Drone crews change batteries between takes. The batteries are plain blocks, 45 x 138 x 52 mm and 675 g, with nothing to hold them by. Please design the carrier that stays under each one and slides onto the aircraft.

All positions are from the centre of the carrier's place on the bed, y aft, z up from the bed:
- A dovetail rail, 14 wide at the foot, 19 at the top and 3 high, runs from y = 69.4 to -30, then tapers to a nose at y = -42.
- A fixed stop faces forward at y = 69.4 and rises 4.
- A sprung latch, 13 wide and 1.6 high, faces aft at y = -69.4. It yields downward.
- The next battery is 46.2 away, centre to centre.

The carrier goes on from the front. At full thrust the battery presses with 14 N. We need 200 a year, for outdoor use.

The carrier must guide, latch and stay light, and its undercut groove suits powder printing in PA12: no mould and no supports.

It is a plate 45 x 138 x 4.5 mm, as large as the battery, so foam tape can hold the battery over a full flat face, and neighbours keep 1.2 mm apart. Between stop and latch it has 0.8 mm of play.

The groove follows the rail with 0.3 mm to spare above and, all the way up, at each side. For that its roof is 20.1 mm wide. At 19.6 mm, the rail's top plus 0.3 mm at each side, the flanks would be steeper than the rail's and leave only 0.07 mm at each side of the rail's top edge. Powder printing can't hold that, so the carrier might jam. At the rear the groove flares to 23 mm over the last 10.7 mm, so it finds the nose by feel. It ends at y = -44, just past the nose. The latch therefore passes inside the groove for most of the stroke and is pressed down only by the last 25 mm, which is solid and gives it a full end face to bite on.

Beside the 26 mm wide runner the underside is hollowed to a 1.2 mm skin with thin rims, as little load passes there.

The model, in CadQuery:

```python
"""Pack sled."""

import math
import cadquery as cq

SIDES = (1, -1)


def both_sides(half):
    """An outline from its half on the +x side."""
    return half + [(-x, *rest) for x, *rest in reversed(half)]


PACK = (45, 138, 52)
PACK_RAIL, RAIL_NOSE, RAIL_TAPER = both_sides([(7, 0), (9.5, 3)]), -42, 12
SLED_T, SLED_HALF, SLED_RUNNER, SLED_PLAY = 4.5, 69, 13, 0.3  # each pack is taped on a sled, so its own size doesn't bear on rail or barb


def block(x, y, z, radius):
    """A box of the given size standing on z = 0, its upright edges rounded."""
    return cq.Workplane("XY").box(x, y, z, centered=(True, True, False)).edges("|Z").fillet(radius)


lean = (PACK_RAIL[1][0] - PACK_RAIL[0][0]) / PACK_RAIL[1][1]  # of the rail's flanks, sideways per mm of height; the groove's run parallel
groove = [(x + math.copysign(SLED_PLAY * (1 + lean if z else 1), x), z and z + SLED_PLAY) for x, z in PACK_RAIL]
roof, mouth = groove[1][1], SLED_RUNNER - 1.5

piece = block(PACK[0], 2 * SLED_HALF, SLED_T, 2)

pocket_end = PACK[0] / 2 - 1.5
pocket = block(pocket_end - SLED_RUNNER, 2 * (SLED_HALF - 2), roof, 2)
for s in SIDES:
    piece = piece.cut(pocket.translate((s * (SLED_RUNNER + pocket_end) / 2, 0, 0)))

piece = piece.cut(
    cq.Workplane("XZ", origin=(0, SLED_HALF, 0))
    .polyline(groove)
    .close()
    .extrude(SLED_HALF + 2 - RAIL_NOSE)
)
piece = piece.cut(
    cq.Workplane("XY")
    .polyline(both_sides([(groove[0][0] - 0.5, SLED_HALF - RAIL_TAPER), (mouth, SLED_HALF)]))
    .close()
    .extrude(roof)
)

result = piece
```
